All controls of a small mill, about 10 kg, hang on this upright plate. Ten a year, dry cabinet.

Datum: mid-width on the cabinet floor, at the plate's front face; (x,height).
- Frame inserts M5, x 0 and ±250: in the floor, 20 in front; behind the plate, at 469.
- Servo drives, M4: (-242,234), (-242,396), (-186,234), (-186,396), (-186,39), (-186,201).
- Spindle controller, M4: x 78 and 178, heights 100 and 232.
- Front rails, M4: (-140,444), (30,444), (-140,309), (196,309), (-140,139), (30,139).
- Duct, M4: (-130,225), (20,225).
- Circuit board, M3: x -271 and -221, heights 66 and 156.
- Behind, M4: rail (-140,252), (196,252); tapped earth bar (62,41), (238,41).

Leads cross from back to front at upper left and along the right edge. Room: 566 wide, 505 high. Front devices are fitted with the back out of reach.

Devices sit on both faces, so loose nuts are out. I use 2 mm sheet with round holes for pressed-in nuts: 5.4 mm for M4 and 4.2 mm for M3. Each device then screws on from its own side. The earth bar has threads of its own and gets plain 4.5 mm holes.

Galvanised sheet needs no paint, and its bare zinc lets the bar's screws bond the plate to earth. One fold turns the lower edge forward into a foot that reaches 34 mm ahead of the face. It puts the weight on the floor and stiffens that edge; three more holes hold the top.

Two windows pass the leads, 108 x 38 mm at upper left and 50 x 160 mm at the right. Their 12 mm corners let a snap-on edging follow round. The blank is laser-cut with every hole in it and bent once.

The model, in OpenSCAD:

```openscad
// Mounting plate. Its front face is z = 0, and z points forward; y runs up, with the cabinet floor at y = 159.

$fn = 96;
eps = 0.01;

DOWN = [180, 0, 0];
FRONT = [90, 0, 0];
CLEAR_M4 = 4.5;

SKIN = 1;  // cabinet sheet
TUBE = 40;
SILL_Z = 138;  // middle of the bottom ring
PANEL_SCREW_Z = 628;
CROSS_SCREW_X = [-250, 0, 250];
GEAR_T = 2;
GEAR_FOOT = 40;
FLOOR_Z = SILL_Z + TUBE / 2;
PANEL_HOLE = 6.6;
GEAR_W = 560;
GEAR_Z = [FLOOR_Z + SKIN, 645];
GEAR_WINDOWS = [
    [[-268, -160], [566, 604]],  // left
    [[218, 268], [440, 600]],    // right
];
GEAR_WINDOW_R = 12;
DRIVE_PITCH = 162;
DRIVE_AT = [[-242, 474], [-186, 474], [-186, 279]];  // X, Y, Z
SPINDLE_DRIVE_H = 120;
SPINDLE_DRIVE_AT = [128, 325];
LONG_DIN_L = 356;
SHORT_DIN_L = 190;
// length, middle, height
DIN_RAILS = [[SHORT_DIN_L, -55, 603], [LONG_DIN_L, 28, 468], [SHORT_DIN_L, -55, 298]];
MAINS_RAIL = [LONG_DIN_L, 28, 411];  // on the plate's back, where the supply has free air above and below
DUCT_AT = [-55, 384];
BOARD_AT = [-246, 270];
BOARD_HOLES = [50, 90];
EARTH_AT = [150, 200];
EARTH_PITCH = 176;
// holes for the shanks of self-clinching nuts
CLINCH_M3 = 4.2;
CLINCH_M4 = 5.4;

function grid(xs, ys, zs) = [for (x = xs, y = ys, z = zs) [x, y, z]];
function pair(offset, middle = 0) = [middle - offset, middle + offset];
function rail_screws(rails) =
    [for (rail = rails, x = pair(rail[0] / 2 - 10, rail[1])) [x, rail[2], 0]];

DRIVE_SCREWS = concat(
    [for (at = DRIVE_AT, y = pair(DRIVE_PITCH / 2, at[1])) [at[0], y, 0]],
    grid(pair(50, SPINDLE_DRIVE_AT[0]), pair(SPINDLE_DRIVE_H / 2 + 6, SPINDLE_DRIVE_AT[1]), [0])
);
DIN_SCREWS = rail_screws(DIN_RAILS);
MAINS_RAIL_SCREWS = rail_screws([MAINS_RAIL]);
DUCT_SCREWS = grid(pair(75, DUCT_AT[0]), [DUCT_AT[1]], [0]);
BOARD_SCREWS = grid(pair(BOARD_HOLES[0] / 2, BOARD_AT[0]), pair(BOARD_HOLES[1] / 2, BOARD_AT[1]), [0]);

// Through holes, from each spot along the way.
module drill(d, depth, spots, way = DOWN) {
    for (spot = spots)
        translate(spot)
            rotate(way)
                translate([0, 0, -eps])
                    cylinder(d = d, h = depth + 2 * eps);
}

// A round-cornered window, cut down from z = 0.
module pocket(xs, ys, radius, depth) {
    translate([xs[0] + radius, ys[0] + radius, -depth - eps])
        linear_extrude(depth + 2 * eps)
            offset(r = radius)
                square([xs[1] - xs[0] - 2 * radius, ys[1] - ys[0] - 2 * radius]);
}

function arc(centre, r, from, to, steps = 24) =
    [for (i = [0:steps]) let (a = from + (to - from) * i / steps) centre + r * [cos(a), sin(a)]];

// The section of the bent sheet: the foot, the bend and the upright plate.
module strip(foot, depth, top, thickness, radius) {
    bend = [foot + radius, radius];
    polygon(concat(
        [[foot - thickness, depth]],
        arc(bend, radius + thickness, 180, 270),
        [[top, -thickness], [top, 0]],
        arc(bend, radius, 270, 180),
        [[foot, depth]]
    ));
}

module mounting_plate() {
    foot = GEAR_Z[0] + GEAR_T;
    difference() {
        rotate([90, 0, 90])
            linear_extrude(GEAR_W, center = true)
                strip(foot, GEAR_FOOT - 6, GEAR_Z[1], GEAR_T, GEAR_T);

        for (window = GEAR_WINDOWS)
            pocket(window[0], window[1], GEAR_WINDOW_R, GEAR_T);

        drill(PANEL_HOLE, GEAR_T, grid(CROSS_SCREW_X, [PANEL_SCREW_Z], [0]));
        drill(PANEL_HOLE, GEAR_T, grid(CROSS_SCREW_X, [foot], [GEAR_FOOT / 2]), FRONT);
        drill(CLEAR_M4, GEAR_T, grid(pair(EARTH_PITCH / 2, EARTH_AT[0]), [EARTH_AT[1]], [0]));
        drill(CLINCH_M4, GEAR_T, concat(DRIVE_SCREWS, DIN_SCREWS, DUCT_SCREWS, MAINS_RAIL_SCREWS));
        drill(CLINCH_M3, GEAR_T, BOARD_SCREWS);
    }
}

mounting_plate();
```
